Between each slit valve and the transfer chamber we need a joining piece, two per module, 120 a year. Datum: the middle of the wafer opening.

The valve's housing is 445 wide and 290 high. Its open side, towards us, has a pocket of 386 x 180. M8 screws come through it from the lock side at x ±211, z ±110, and need about 19 mm of thread.

The chamber has a port of 336 x 120. Its wall ends only 75 mm above the datum, so the housing's upper screws and the pocket's rim would miss it. It has M8 threads at x ±211, z ±62. The chamber's roof, 25 thick, lies on that wall with its edge flush, held only by M8 screws in 9 mm holes.

Both neighbours have 8 mm dowel holes at x ±211, z 16, 13 deep, and must line up through you. Inside is vacuum, outside air. About 1.8 kN of load lock hangs on each piece, 360 mm in front. Depth is scarce in this module.

The two neighbours can't be bolted face to face: the housing is taller than the chamber's wall. A plate between them changes from the large pocket to the smaller port.

It is milled from 6061-T6 plate, 445 x 290 x 20 mm, with a throat of 336 x 120. Each face has its own O-ring groove for 3 mm cord. The one towards the valve runs round the 386 x 180 pocket; the one towards the chamber hugs the throat and stays below the wall's edge at 75 mm.

Four M8 screws, sunk 9 mm, hold the plate on the chamber first. The valve's own screws then go into four M8 threads right through the plate. Their 19 mm sets the thickness of 20.

The hanging lock tries to tip it forward: 1.8 kN x 360 mm over 207 mm is 3.1 kN, or 1.6 kN on each upper screw. Two through dowels, pressed in, stand out on both sides and line up all three parts.

A flat back would also bear on the roof's edge, from z 75 to 100. The roof can stand 0.5 mm proud on its screws, and would then hold the plate off the wall and take most of the 0.7 mm by which the O-ring is squeezed. So the back is milled 1 mm deeper from z 73 to the top. That starts 2 mm below the roof, so that its lower edge can't catch, and leaves 4 mm of flat above the O-ring's groove, which ends at z 69; the upper threads keep their 19 mm.

CAD program (build123d, mm):

```python
"""Valve adapter."""

from build123d import *

PORT_W = 336
HOUSING_W = 445
HOUSING_H = 290
HOUSING_R = 8
POCKET_W = 386
POCKET_H = 180
POCKET_R = 22
JOINT_DOWELS = [(x, 16) for x in (-211, 211)]
JOINT_DOWEL_D = 8
CORNER_BOLTS = [(x, z) for x in (-211, 211) for z in (-110, 110)]  # into the adapter
ADAPTER_BOLTS = [(x, z) for x in (-211, 211) for z in (-62, 62)]  # into the chamber
ADAPTER_T, THROAT_H = 20, 120
RELIEF_Z, RELIEF = 73, 1  # from this height up, the back stays clear of the roof's edge
CLEAR = {3: 3.4, 4: 4.5, 5: 5.5, 6: 6.6, 8: 9, 10: 11, 12: 13.5, 16: 17.5, 20: 22}
COUNTERBORE = {3: 6.5, 4: 8, 5: 10, 6: 11, 8: 15, 10: 18}
PIN_PRESS = 0.02
ORIGIN = [(0, 0)]
DOWNWARD = (Align.CENTER, Align.CENTER, Align.MAX)


def front(y):
    return Plane.XZ.offset(-y), 1


def rear(y):
    return Plane.XZ.offset(-y), -1


def seats(face, at, sunk=0):
    """Places on a face, their z pointing out of it."""
    plane, way = face
    return [plane.location * Pos(u, v, -way * sunk) * Rot(0 if way > 0 else 180, 0, 0) for u, v in at]


def outline(width, height, radius=0):
    """A rectangle, a rounded rectangle, a slot or a circle."""
    with BuildSketch() as shape:
        if not radius:
            Rectangle(width, height)
        elif 2 * radius < min(width, height):
            RectangleRounded(width, height, radius)
        elif width == height:
            Circle(radius)
        else:
            SlotOverall(max(width, height), min(width, height), rotation=90 * (height > width))
    return shape.sketch


def boss(face, shape, height, at=ORIGIN, mode=Mode.ADD):
    """Raises a sketch from a face."""
    plane, way = face
    extrude([plane * Pos(u, v) * f for u, v in at for f in shape.faces()], amount=abs(height), dir=plane.z_dir * way * (1 if height > 0 else -1), mode=mode)


def pocket(face, shape, depth, at=ORIGIN):
    """Sinks a sketch into a face."""
    boss(face, shape, -depth, at, Mode.SUBTRACT)


def holes(face, at, d, depth):
    with Locations(*seats(face, at)):
        Cylinder(d / 2, depth, align=DOWNWARD, mode=Mode.SUBTRACT)


def tapped(face, at, d, depth):
    """Metric coarse threads, at their major diameter."""
    holes(face, at, d, depth)


def counterbored(face, at, d, depth, sunk):
    holes(face, at, CLEAR[d], depth)
    holes(face, at, COUNTERBORE[d], sunk)


def groove(face, width, height, radius, cord, at=ORIGIN, depth=None):
    """The groove of an O-ring, given by its middle line."""
    w = round(1.33 * cord, 1)
    pocket(face, outline(width + w, height + w, radius + w / 2) - outline(width - w, height - w, radius - w / 2), depth or round(0.78 * cord, 1), at)


with BuildPart() as adapter:
    boss(rear(0), outline(HOUSING_W, HOUSING_H, HOUSING_R), ADAPTER_T)
    pocket(front(0), outline(PORT_W, THROAT_H, POCKET_R), ADAPTER_T)
    groove(front(0), POCKET_W + 10, POCKET_H + 10, POCKET_R + 5, 3)
    groove(rear(ADAPTER_T), PORT_W + 14, THROAT_H + 14, POCKET_R + 7, 3)
    pocket(rear(ADAPTER_T), outline(2 * HOUSING_W, HOUSING_H - 2 * RELIEF_Z), RELIEF, [(0, HOUSING_H / 2)])  # runs out at the top and sides
    counterbored(front(0), ADAPTER_BOLTS, 8, ADAPTER_T, 9)
    tapped(front(0), CORNER_BOLTS, 8, ADAPTER_T)
    holes(front(0), JOINT_DOWELS, JOINT_DOWEL_D - PIN_PRESS, ADAPTER_T)

result = adapter.part
```
